Each of three air-opened paint valves in a spray head is closed by a cap, 300 a year, that holds the return spring and stops the piston. With z = 0 where the piston meets it, the cap screws into a 9 mm deep hole in plastic, threaded M17 x 1 but for its innermost 1.6 mm, which are plain and 16 mm wide, over a 14 mm cylinder; the spring, 9 mm outside, needs 8 mm of length when the valve is open and pushes with 47 N, the piston adds up to 56 N, and the air behind the piston must escape. Round the tightest cap lies a 91.9 mm bore, whose axis runs at right angles to the cap's, 33 mm below z = 0 and 10 mm to one side.

Spring and piston together push with 103 N, little for an M17 thread, so room decides the shape. The cap is 9 mm long. At its chamfered corner, 18 mm sideways and 42 mm up from the surrounding bore's axis, it reaches 45.7 mm radius against 45.95 mm. Half a millimetre more length would touch.

A pocket 9.4 mm wide and 8 mm deep gives the spring its open length and leaves a 1 mm end wall. That thin wall, and the piston's repeated knock on the inner face, call for metal. The cap is turned from stainless 303, which also resists leaked solvent.

There is no room for a hexagon outside. Two 1.5 mm holes on a 12.4 mm circle take a pin spanner instead. They go right through, so they also vent the air behind the piston. A plain 15.6 mm nose, 2 mm long, guides the fine thread into the plastic without crossing it, and fills the hole's unthreaded 1.6 mm, so that the cap seats on the shoulder round the cylinder.

CAD program (CadQuery, mm):

```python
"""Valve cap."""

import cadquery as cq

EDGE = 0.5
THREAD_NOSE = 2
CAP_THREAD, CAP_L, CAP_PINS, CAP_PIN_D = 17, 9, 12.4, 1.5
SPRING_POCKET, CAP_POCKET = 9.4, 8

nose = CAP_THREAD - 1.4
cap = (
    cq.Workplane("XY")
    .circle(nose / 2)
    .extrude(THREAD_NOSE)
    .faces("<Z")
    .chamfer(0.2)
    .faces(">Z")
    .workplane()
    .circle(CAP_THREAD / 2)
    .extrude(CAP_L - THREAD_NOSE)
    .faces(">Z")
    .chamfer(EDGE)
)
cap = cap.faces("<Z").workplane().circle(SPRING_POCKET / 2).cutBlind(-CAP_POCKET)
cap = (
    cap.faces(">Z")
    .workplane()
    .polarArray(CAP_PINS / 2, 90, 360, 2)  # for a pin spanner; they vent the spring's room
    .hole(CAP_PIN_D)
)

result = cap
```
